The nose of our quadcopter needs a bumper rail on each side of the camera, to meet a wall or the ground first. That makes 600 pieces a year.

Use the chin screw as datum, in mm. Three crossbars tie the left and right rails together, each 21 mm long with an M3 thread in its ends: one at the datum, one 10.9 forward and 4.8 up, one 12.8 back and 36.4 up. At the datum and at the top bar the rail is clamped between the bar's end and an upright side plate, which leaves 3 mm for it; at the foremost bar a washer bears on it directly. The camera's lens barrel is 20.6 mm wide and tilts between the two rails, so nothing may stand inward of the bars' ends.

The blow comes from the front or above, in the rail's plane, and we have no figure for it. The camera looks forward, so keep the rail slim from the side.

A blow in the rail's plane suits a flat piece on edge, so it is routed from phenolic laminate, 3 mm thick to fill the space it is given. With both faces flat, the same piece serves left and right, and the barrel keeps 0.2 mm a side between the rails.

The outline links the three screw holes as a bent strip, a little over 4 mm wide, that runs up and back from the nose to the top bar. Each hole is 3.2 mm for M3 and sits in a rounded eye with about 2 mm of laminate round it. Two of the holes are close together at the bottom, but the foremost bar is held by the rails alone: it shares a blow on the nose between them and does not keep the foot of the strip from turning. The screws at the datum and the top bar do that, 38.6 mm apart, and the strip between them takes the bending.

Phenolic is brittle beside carbon, and a hard hit on concrete may snap the strip. It is then a cheap flat spare held by three screws.

The part in CadQuery (millimetres):

```python
"""Cage rail, drawn from the side: x runs back and y up. The origin is 70.8 behind and 12.6 below the chin screw, which is at BAR_CHIN."""

import cadquery as cq

M3_CLEAR = 3.2
RAIL_T = 3
BAR_TOP = (-58, 49)
BAR_NOSE = (-81.7, 17.4)
BAR_CHIN = (-70.8, 12.6)
RAIL_OUTLINE = [(-86.5, 15.7, 3.5), (-79.6, 29.2, 30), (-75.9, 35.5, 1.2), (-75.8, 37.4, 0.4), (-74, 38.2, 1.2), (-58, 54.1, 3.5), (-52.9, 49, 3.5),
                (-56.8, 45.1, 3.5), (-60.4, 45.7, 2), (-72.5, 33.6, 40), (-79, 19.9, 1.2), (-66.2, 14.5, 3.4), (-69, 8, 3.4)]


def outline(corners):
    """The face inside corners (x, y, radius)."""
    points = [c[:2] for c in corners]
    sketch = cq.Sketch().polygon(points + points[:1])
    for x, y, radius in corners:
        sketch = sketch.reset().vertices(cq.selectors.NearestToPointSelector((x, y, 0))).fillet(radius)
    return sketch.reset()


rail = (
    cq.Workplane("XY")
    .placeSketch(outline(RAIL_OUTLINE))
    .extrude(RAIL_T)
    .faces(">Z")
    .workplane(origin=(0, 0, 0))
    .pushPoints([BAR_TOP, BAR_NOSE, BAR_CHIN])
    .hole(M3_CLEAR)
)

result = rail
```
